We need the rear plate of a small planet carrier, 3,000 a year. It holds the rear ends of three planet pins; a thicker front plate holds the other ends and passes on the torque.

Take the reducer's axis and the plate's front face as zero. The pins measure 4.02 mm, are pressed in at 14.4 mm radius at 0, 120 and 240°, and end 1.9 mm behind that face. Hardened washers lie against the face around each pin. A sun gear, 15.6 mm over its tips, must pass through the middle at assembly, and a 15 mm shaft turns there afterwards.

The plate turns at 750 rpm, in grease, inside a 37 mm recess whose floor is 3.1 mm behind zero. The carrier floats endwise by 0.5 mm. At peak each pin carries 350 N, midway between the plates, which stand 9.2 mm apart. Only the pins join the plates, so the front one takes the whole of that load and this one keeps the pins' rear ends from tilting. The pins must stand parallel, or the planets won't share the load.

With the planets sharing evenly, no hole here is pushed sideways, since the ring has nothing but the pins to push back with. It sees the pins' bending: about 350 × 9.2 / 8 = 400 N mm each, if both plates hold them stiffly. Half goes each way round the ring, through the 3.5 mm of steel left beside a hole: 200 / (3.5 × 2² / 6) = 86 MPa. C45 yields above 300 MPa, so a plain flat ring of it will do: laser-cut, then tumbled to take off the burr.

It is 2 mm thick, which leaves 1.1 mm to the recess floor, more than the 0.5 mm float. The outside is 36 mm, 0.5 mm clear of the recess all round. The bore is 21 mm and passes the sun with 2.7 mm to spare a side. That leaves 1.6 mm of steel outside each pin hole and 1.9 mm inside.

The laser doesn't make the pin holes. The ring is clamped to its own front plate, and both are drilled and reamed to 4 mm in one pass; then the pair is marked. That keeps the pins parallel without tight positions on either plate. A 0.3 mm chamfer on the front side leads the pins in.

The model, in CadQuery:

```python
"""Carrier ring."""

import math
import cadquery as cq

EDGE = 0.3
MODULE = 0.6
SUN_TEETH = 24
PLANET_TEETH = 24
ORBIT = MODULE * (SUN_TEETH + PLANET_TEETH) / 2
PLANET_ANGLES = (0, 120, 240)
INPUT_PIN_D = 4
CARRIER_RING_D = 36
CARRIER_RING_BORE = 21
CARRIER_RING_T = 2


def polar(radius, angle):
    return radius * math.cos(math.radians(angle)), radius * math.sin(math.radians(angle))


PIN_PLACES = [polar(ORBIT, a) for a in PLANET_ANGLES]

ring = (
    cq.Workplane("XY")
    .circle(CARRIER_RING_D / 2)
    .circle(CARRIER_RING_BORE / 2)
    .pushPoints(PIN_PLACES)
    .circle(INPUT_PIN_D / 2)
    .extrude(CARRIER_RING_T)
    .faces("<Z")
    .edges(cq.selectors.RadiusNthSelector(0))
    .chamfer(EDGE)
)

result = ring
```
